- Joins a rover's wheel fork to its steering bearing, and takes the steering torque from an actuator above.
- Datum: the fork's top face, z = 0. The fork has a recess 20 mm across and 3.5 deep, and four holes for M5 screws on a 50 mm circle.
- The bearing's inner ring stands on that face: bore 60 mm, width 8. Above it, fixed parts leave a 71 mm opening.
- The actuator's face is at z = 11. Its 19.96 mm spigot reaches 3 mm down. Two holes of 6.2 mm, 7.5 deep, lie opposite each other on a 36 mm circle.
- A 9 mm cable sleeve runs up the axis.
- Torque 28 N m; overturning moment 226 N m, which the actuator must not feel.
- Outdoors in dust. Eight a year.

The bearing takes the overturning moment only if its inner ring is held fast. A 59.96 mm journal fills the ring, with retaining compound in the play round it, and a 65 mm rim above holds the ring against the fork. Rings are made to their nominal width or some 0.1 mm under, so a journal of the full 8 mm would land on the fork first and leave the ring to the compound alone. This one is 7.8 mm long: its lower face stays 0.1 to 0.2 mm clear of the fork, so that the fork's screws clamp the ring. The rim passes the 71 mm opening.

Four M5 threads take the fork's screws. At 226 N m the two on the pulled side carry about 2.1 kN each, over some 10 mm of thread; 7075-T6 gives those threads strength at low weight.

The top stops at 10.5 mm, half a millimetre below the actuator, so no thrust passes. Torque goes through two 6 mm dowels pressed into holes reamed to 5.98 mm. They stand up into the actuator's looser holes. At 28 N m each carries 28/0.036 = 780 N. They are 16 mm long and flush below, so this force acts some 3.5 mm above a grip of 9.8 mm, and the pressure at the hole's mouth is 780 × (6 × 3.5 + 4 × 9.8)/(6 × 9.8²), or about 81 MPa. 7075-T6 yields near 500 MPa, so the holes bear it.

A short plug below and a recess above centre fork and actuator. The 12 mm bore clears the cable sleeve. All of it is round, so it is turned from bar; a mill adds the holes.

CAD program (FreeCAD, mm):

```python
"""Kingpin. From the fork's head, against which its rim clamps the bearing's inner ring."""

import math
import FreeCAD as App
import Part
from FreeCAD import Vector

STEER_Z = (-32, 41)
STEER_ROOF = 10
DRIVE_L = 70
DRIVE_OUT_PCD = 36
DRIVE_REAR_PCD = 50
DRIVE_PILOT = 20
KINGPIN_ROLLER = (60, 76, 8)
KINGPIN_PLATE_T = 10
KINGPIN_LAND = 2.5
JOURNAL_GAP = 0.2  # the journal stops this far above the fork, so that the rim lands on the ring first
DRIVE_PINS = (90, 270)
STEER_FACE, KINGPIN_Z = STEER_Z[1] - STEER_ROOF - DRIVE_L, STEER_Z[0] - KINGPIN_PLATE_T - KINGPIN_ROLLER[2]
TIGHT = {4: 3.98, 5: 4.98, 6: 5.98, 8: 7.98, 16: 15.98}
Z = Vector(0, 0, 1)


def polar(r, angle):
    return r * math.cos(math.radians(angle)), r * math.sin(math.radians(angle))


def circle_of(d, z, angles):
    return [Vector(*polar(d / 2, a), z) for a in angles]


def spaced(count, start=0):
    return [start + 360 * k / count for k in range(count)]


def section(*points):
    """The half section (radius, height) of a piece that is round about z."""
    corners = [Vector(u, 0, v) for u, v in points]
    return Part.Face(Part.makePolygon(corners + corners[:1]))


def drill(shape, places, d, depth):
    return shape.cut([Part.makeCylinder(d / 2, depth, p - Z * depth) for p in places])


def seat(shape, places, d, depth, lead=0.5):
    """A bore with a lead-in."""
    shape = drill(shape, places, d, depth)
    return shape.cut([Part.makeCone(d / 2, d / 2 + lead, lead, p - Z * lead) for p in places])


r, width, pilot = KINGPIN_ROLLER[0] / 2 - 0.02, KINGPIN_ROLLER[2], DRIVE_PILOT / 2
rim, top = KINGPIN_ROLLER[0] / 2 + KINGPIN_LAND, STEER_FACE - KINGPIN_Z - 0.5
pin = section(
    (6, -3),
    (pilot - 0.02 - 0.5, -3),
    (pilot - 0.02, -3 + 0.5),
    (pilot - 0.02, JOURNAL_GAP),
    (r - 0.5, JOURNAL_GAP),
    (r, JOURNAL_GAP + 0.5),
    (r, width),
    (rim, width),
    (rim, top),
    (pilot + 0.5, top),
    (pilot, top - 0.5),
    (pilot, top - 3),
    (6, top - 3),
).revolve(Vector(0, 0, 0), Z, 360)
pin = drill(pin, circle_of(DRIVE_REAR_PCD, top, spaced(4, 45)), 5, top)
pin = seat(pin, circle_of(DRIVE_OUT_PCD, top, DRIVE_PINS), TIGHT[6], top)

result = pin
Part.show(result)
```
